This half of a hobby gearbox housing carries the wheel shaft where it leaves the box. From the wheel axis, with x toward the motor and height measured from the joint face, the shaft has a gear of 9.5 mm radius, a 9.6 mm thrust collar ending at height 8.1, then a 7 mm journal up to 12.3, where the wheel's sleeve begins. The journal presses sideways with 39 N, and pulling a wheel off loads the collar with about 45 N. A 2 mm gear pin at x 12 carries a gear of 8.5 mm radius and ends at height 9.8. The motor, 20 mm across and 15 over flats, starts at x 26 with its axis in the joint, and a 6 mm boss stands 1.6 mm out of its front. The opposite half has 1.7 mm holes at (−8.4, ±8.4), and 2 mm tapping screws come through it at (23, ±4.9), reaching 7 mm past the joint. M3 bolts pass at (20.5, ±8.75). An elastic strap with 4 × 5 mm eyes hooks on at x 29.5. Ten thousand are made yearly.

The journal load decides the wheel side. A bearing boss rises 2.3 mm above the 9.4 mm box, which gives 3.2 mm of bearing length beyond the chamfered mouth: 39 / (7 × 3.2) = 1.7 MPa. Its 7.2 mm bore leaves 0.2 mm of running play, and its end stays 0.6 mm short of the wheel's sleeve. The collar bears on the inside of the wall, 8.2 mm up.

White ABS is injection moulded with 1.2 mm walls, 1.0 mm at the neck and 0.7 mm outside the bolt holes, and 1° of draft. The gear pin's free end sits in a 2.05 mm blind bore that runs up into a nub on the outside, so the pin is held at both ends. Two 1.6 mm pegs align the halves at the rear. The screws cut their own thread in 1.6 mm pilots 7.7 mm deep, which leaves 0.7 mm under their points. The flatted neck keeps the motor from turning, and its ramped hook catches the strap. Cored holes behind the pegs and in the front corners thin the plastic.

The part in CadQuery (millimetres):

```python
"""Outer case. The half toward the wheel, with the axle's outer bearing."""

import math
import cadquery as cq

DRAFT, CORE_DRAFT = 1, 0.55  # degrees: walls; bolt holes and cored holes
CASE_REAR, CASE_FRONT, CASE_H, CASE_HALF, CASE_WALL = 11.2, 26, 22.5, 9.4, 1.2
CASE_ROOM = CASE_HALF - CASE_WALL
CASE_CORNER, CASE_EDGE = 4, 0.4
NECK_END, NECK_R, NECK_HALF = 38, 11.1, 8.6
TAB_L, TAB_W, TAB_HALF, TAB_HOLE = 5, 5, 1.5, 2.5  # rear tab
NUB_D, NUB_H = 4.4, 1.8
HOOK_X, HOOK_L, HOOK_W, HOOK_H = 29.5, 3.5, 4.5, 1.9
MOUNT_X, MOUNT_PITCH, MOUNT_HOLE, MOUNT_BOSS = 20.5, 17.5, 3.2, 5.4  # BO gear motor's bolt holes
SCREW_X, SCREW_Y, SCREW_BOSS = 23, 4.9, 5.8  # case screws
SCREW_L = 14
SCREW_PILOT = 1.6
SCREW_SINK = 2.4
PEG_AT, PEG_D, PEG_H, PEG_BOSS = 8.4, 1.6, 2.5, 3.6  # pegs in the rear corners
CORING_X, CORING_Y, CORING_D, CORING_L = 24, 8.9, 1.8, 7.5  # blind holes that thin the corners
PIN_D = 2
PIN_L = 18
PIN_TOP = PIN_L - CASE_ROOM
RUN = 0.2
LEAD_IN = 0.3
SLIP, TIP_ROOM = 0.05, 0.7  # play of a bore that only locates; room under a tapping screw's point
MODULE = 0.5
Z_SMALL = 12
Z_LARGE = 36
CENTRES = MODULE * (Z_SMALL + Z_LARGE) / 2  # from the axle to the front pin
JOURNAL_D = 7
BEARING_D = 9.6
BEARING_H = 2.3
MOTOR_D = 20
MOTOR_FLATS = 15
MOTOR_BOSS = 6
MOUNT_SPOTS = [(MOUNT_X, s * MOUNT_PITCH / 2) for s in (1, -1)]
SCREW_SPOTS = [(SCREW_X, s * SCREW_Y) for s in (1, -1)]
CORING_SPOTS = [(CORING_X, s * CORING_Y) for s in (1, -1)]
PEG_SPOTS = [(-PEG_AT, s * PEG_AT) for s in (1, -1)]


def lean(height, degrees=DRAFT):
    """How far a drafted wall moves over that height."""
    return height * math.tan(math.radians(degrees))


def cones(spots, z, low_r, high_r, height):
    """Upright cones that stand on level z."""
    cone = cq.Solid.makeCone(low_r, high_r, height)
    return (
        cq.Workplane(origin=(0, 0, z))
        .pushPoints(spots)
        .eachpoint(lambda loc: cone.moved(loc), useLocalCoordinates=True)
    )


def mouth(x, y, z, diameter, into):
    """The cone that chamfers a bore's mouth at level z; into: +1 if the bore runs up from there."""
    radii = (diameter / 2 + LEAD_IN, diameter / 2 - LEAD_IN)
    return cq.Solid.makeCone(*radii, 2 * LEAD_IN, cq.Vector(x, y, z), cq.Vector(0, 0, into))


def neck_form(start, end, radius, height, taper):
    """Half of a flatted cylinder along x; its ends are drafted."""
    return (
        cq.Workplane(origin=((start + end) / 2, 0, 0))
        .rect(end - start, 3 * radius)
        .extrude(height, taper=taper)
        .intersect(cq.Workplane("YZ").circle(radius).extrude(2 * end))
    )


def motor_seat():
    """The room for the motor's can, open at the neck's end."""
    return neck_form(CASE_FRONT - lean(MOTOR_FLATS / 2 - 1), NECK_END + 1, (MOTOR_D + RUN) / 2, (MOTOR_FLATS + RUN) / 2, DRAFT)


def gear_room():
    """The room for the gears at the seam, between the bosses of pegs, bolts and screws."""
    peg_corner = PEG_AT + PEG_BOSS / 2
    return (
        cq.Sketch()
        .push([((CASE_FRONT - CASE_REAR) / 2, 0)])
        .rect(CASE_REAR + CASE_FRONT - 2 * CASE_WALL, CASE_H - 2 * CASE_WALL)
        .reset()
        .push([(-peg_corner, s * peg_corner) for s in (1, -1)])
        .rect(2 * PEG_BOSS, 2 * PEG_BOSS, mode="s")
        .reset()
        .vertices(cq.selectors.BoxSelector((-PEG_AT, -PEG_AT, -1), (0, PEG_AT, 1)))
        .fillet(PEG_BOSS / 2)
        .reset()
        .push([(CASE_FRONT, s * MOUNT_PITCH / 2) for s in (1, -1)])
        .rect(2 * (CASE_FRONT - MOUNT_X), 2 * (MOUNT_PITCH / 2 - SCREW_Y), mode="s")
        .reset()
        .push(MOUNT_SPOTS)
        .circle(MOUNT_BOSS / 2, mode="s")
        .reset()
        .push(SCREW_SPOTS)
        .circle(SCREW_BOSS / 2, mode="s")
        .reset()
    )


def case_half():
    """What both halves share: box, neck, hook, rear tab, nub and bolt holes."""
    neck = neck_form(CASE_FRONT - CASE_WALL, NECK_END, NECK_R, NECK_HALF, DRAFT)
    seat = motor_seat()
    outline = (
        cq.Sketch()
        .push([((CASE_FRONT - CASE_REAR) / 2, 0)])
        .rect(CASE_REAR + CASE_FRONT, CASE_H)
        .reset()
        .vertices("<X")
        .fillet(CASE_CORNER)
        .reset()
    )
    tab = (
        cq.Sketch()
        .push([(-CASE_REAR + (CASE_WALL - TAB_L) / 2, 0)])
        .rect(TAB_L + CASE_WALL, TAB_W)
        .reset()
        .vertices("<X")
        .fillet(1)
        .reset()
        .push([(-CASE_REAR - TAB_L / 2, 0)])
        .circle(TAB_HOLE / 2, mode="s")
        .reset()
    )
    # the strap rides up the ramp and drops behind the hook
    hook = (
        cq.Workplane("XZ")
        .polyline([(HOOK_X, NECK_HALF), (HOOK_X + HOOK_L, NECK_HALF), (HOOK_X + 1, NECK_HALF + HOOK_H), (HOOK_X, NECK_HALF + HOOK_H)])
        .close()
        .extrude(HOOK_W / 2, both=True)
    )
    # pilot for the motor's boss
    pilot = (
        cq.Workplane("YZ", origin=(CENTRES, 0, 0))
        .circle((MOTOR_BOSS + RUN / 2) / 2)
        .extrude(NECK_END - CENTRES)
    )
    return (
        cq.Workplane()
        .placeSketch(outline)
        .extrude(CASE_HALF, taper=DRAFT)
        .faces(">Z")
        .edges("not >X")
        .fillet(CASE_EDGE)
        .union(neck)
        .union(cq.Workplane().placeSketch(tab).extrude(TAB_HALF))
        .union(hook)
        .union(cones([(CENTRES, 0)], CASE_HALF, NUB_D / 2, NUB_D / 2 - lean(NUB_H, 3), NUB_H))
        .cut(cq.Workplane().placeSketch(gear_room()).extrude(CASE_ROOM, taper=DRAFT))
        .cut(seat)
        .cut(pilot)
        .cut(cones(MOUNT_SPOTS, 0, MOUNT_HOLE / 2 + lean(CASE_HALF, CORE_DRAFT), MOUNT_HOLE / 2, CASE_HALF))
        .cut(cones(CORING_SPOTS, 0, CORING_D / 2, CORING_D / 2 - lean(CORING_L, CORE_DRAFT), CORING_L))
    )


shell = case_half()
case = (
    shell
    .union(cones([(0, 0)], CASE_HALF, BEARING_D / 2, BEARING_D / 2 - lean(BEARING_H, 3), BEARING_H))
    .cut(cq.Workplane().circle((JOURNAL_D + RUN) / 2).extrude(CASE_HALF + BEARING_H))
    .cut(mouth(0, 0, CASE_ROOM, JOURNAL_D + RUN, 1))
    .cut(cq.Workplane(origin=(CENTRES, 0, 0)).circle((PIN_D + SLIP) / 2).extrude(PIN_TOP + RUN))
    .cut(mouth(CENTRES, 0, CASE_ROOM, PIN_D + SLIP, 1))
    .cut(
        cq.Workplane()
        .pushPoints(SCREW_SPOTS)
        .circle(SCREW_PILOT / 2)
        .extrude(SCREW_L + SCREW_SINK - CASE_HALF + TIP_ROOM)
    )
)
for x, y in SCREW_SPOTS:
    case = case.cut(mouth(x, y, 0, SCREW_PILOT, 1))
case = (
    case
    .union(cq.Workplane(origin=(0, 0, -PEG_H)).pushPoints(PEG_SPOTS).circle(PEG_D / 2).extrude(PEG_H))
    .cut(cones(PEG_SPOTS, CASE_HALF - CORING_L, CORING_D / 2 - lean(CORING_L, CORE_DRAFT), CORING_D / 2, CORING_L))
    .faces("<Z")
    .edges()
    .chamfer(LEAD_IN)
)

result = case
```
